- Closes the open end of a payload rod under a drone, against dirt and water, and covers the sawn edge.
- The rod is aluminium tube, 12 mm outside and 10 mm inside, cut square. Datum: the tube's end face, on its axis.
- The rod, with this end closed, is pushed through clamps of 12 mm bore when payloads are changed, so nothing may stand out beyond the tube's diameter.
- It must stay in through vibration. No other load.
- Sunlight and rain.
- Four on each aircraft, 600 a year.

Nothing loads this piece, so it should be cheap, light and weatherproof. ASA stands sunlight better than ABS. At 600 a year a plain round piece is turned from rod, without paying for a mould.

The head is 12 mm across, the same as the tube, so clamps still slide over it as long as the two are in line. It is 1.5 mm thick, with a 0.5 mm chamfer that leads a clamp on. The spigot is 9.7 mm in a 10 mm bore. This leaves 0.15 mm all round for adhesive, which holds against vibration and seals the tube without relying on a press fit in thin wall. It is 10 mm long, so the plug sits straight while the adhesive cures, and its last millimetre tapers to start it in the bore. The gap alone doesn't centre the plug: it could set 0.15 mm to one side, and its head would then stand out by as much and catch in a clamp. So tube and head are pressed into one V-block while the adhesive cures, and any that squeezes out is wiped off first.

The part in FreeCAD (millimetres):

```python
"""Rail plug."""

import FreeCAD as App
import Part
from FreeCAD import Vector

TUBE_WALL = 1
GLUE_GAP = 0.15
RAIL_D = 12
PLUG_T = 1.5
PLUG_GRIP = 10


def half_section(outside):
    """What is revolved for a turned piece, from a list of (diameter, place along the axis)."""
    inside = [(0, outside[0][1]), (0, outside[-1][1])]
    points = [Vector(d / 2, 0, s) for d, s in outside + inside[::-1]]
    return Part.Face(Part.makePolygon(points + points[:1]))


def plug(d, wall, head, grip):
    """Outline of a plug that is bonded into a tube's end."""
    bore = d - 2 * wall - 2 * GLUE_GAP
    return [(d - 1, -head), (d, 0.5 - head), (d, 0), (bore, 0), (bore, grip - 1), (bore - 1, grip)]


RAIL_PLUG = plug(RAIL_D, TUBE_WALL, PLUG_T, PLUG_GRIP)

result = half_section(RAIL_PLUG).revolve(Vector(0, 0, 0), Vector(0, 0, 1), 360)
Part.show(result)
```
